Two small gearmotors in a crawler's camera head each slide into a 16.5 mm bore and need something to hold them there. One design must serve both places.

The motor is 16 mm across. Its face is level with the mouth of the bore and has a boss 4.95 mm across and 1.5 high, and two M2 threads, 4 mm deep and 11 mm apart. Beside the bore are two M3 threads, 25 mm apart, in line with the motor's. One of the two places is a recess of only 34 × 18 mm, with round ends. A pinion hub 11 mm across turns on the motor's shaft, 3.7 mm above its face. The pinion's pitch circle is 14.4 mm across.

The motor's clutch slips at 0.5 N·m, either way. Dry gas, 300 a year.

The four threads lie in one line, so a narrow strip with round ends is enough: 33 × 12 mm, which goes into the recess with 0.5 mm to spare at each end. It is laser-cut from 6061-T6, then drilled and countersunk.

The pinion's hub turns right over the M2 screws. They are countersunk flush, and at 3 mm thick the plate stays 0.7 mm below the hub. That thickness also lets M2 × 6 screws reach 3 mm into the motor without touching the bottom of its threads.

A 5 mm hole fits the motor's boss and centres it. The M3 holes are 3.4 mm, so the plate can be shifted a little to set the gears' backlash before it is tightened. Half a newton metre puts 0.5 / 0.025 = 20 N on each M3 screw and 45 N on each M2. The pinion's teeth also push the motor sideways, with 0.5 / 0.0072 / cos 20° = 74 N, or 37 N for each screw of a pair. Even if both loads pulled the same way, an M3 screw would carry only 57 N and an M2 82 N, which is 11 and 40 N/mm² in their threads.

The part in FreeCAD (millimetres):

```python
"""Motor plate."""

import FreeCAD as App
import Part
from FreeCAD import Vector

CLEARANCE = {2: 2.4, 2.5: 2.9, 3: 3.4, 4: 4.5, 5: 5.5, 6: 6.6}  # ISO 273
SMALL_MOTOR_HOLES = 11
MOTOR_PLATE = (33, 12, 3)
MOTOR_PLATE_HOLES = 25
UP = Vector(0, 0, 1)


def both(width):
    return -width / 2, width / 2


def drilled(part, points, d, depth):
    return part.cut([Part.makeCylinder(d / 2, depth, p - UP * depth) for p in points])


def countersunk(part, points, d, depth, below=0):
    """For ISO 10642 screws, whose heads lie that far below the face."""
    head = 2.24 * d + 2 * below
    r = CLEARANCE[d] / 2
    profile = Part.makePolygon([
        Vector(0, 0, 0),
        Vector(head / 2, 0, 0),
        Vector(r, 0, r - head / 2),
        Vector(r, 0, -depth),
        Vector(0, 0, -depth),
        Vector(0, 0, 0),
    ])
    tool = Part.Face(profile).revolve(Vector(0, 0, 0), UP, 360)
    return part.cut([tool.translated(p) for p in points])


def stadium(length, width):
    r = width / 2
    x = length / 2 - r
    edges = [
        Part.LineSegment(Vector(-x, -r, 0), Vector(x, -r, 0)).toShape(),
        Part.Arc(Vector(x, -r, 0), Vector(x + r, 0, 0), Vector(x, r, 0)).toShape(),
        Part.LineSegment(Vector(x, r, 0), Vector(-x, r, 0)).toShape(),
        Part.Arc(Vector(-x, r, 0), Vector(-x - r, 0, 0), Vector(-x, -r, 0)).toShape(),
    ]
    return Part.Face(Part.Wire(edges))


def make_motor_plate():
    length, width, thick = MOTOR_PLATE
    plate = stadium(length, width).extrude(UP * thick)
    plate = drilled(plate, [Vector(0, 0, thick)], 5, thick)
    plate = drilled(plate, [Vector(x, 0, thick) for x in both(MOTOR_PLATE_HOLES)], CLEARANCE[3], thick)
    plate = countersunk(plate, [Vector(x, 0, thick) for x in both(SMALL_MOTOR_HOLES)], 2, thick)
    return plate


result = make_motor_plate()
Part.show(result)
```
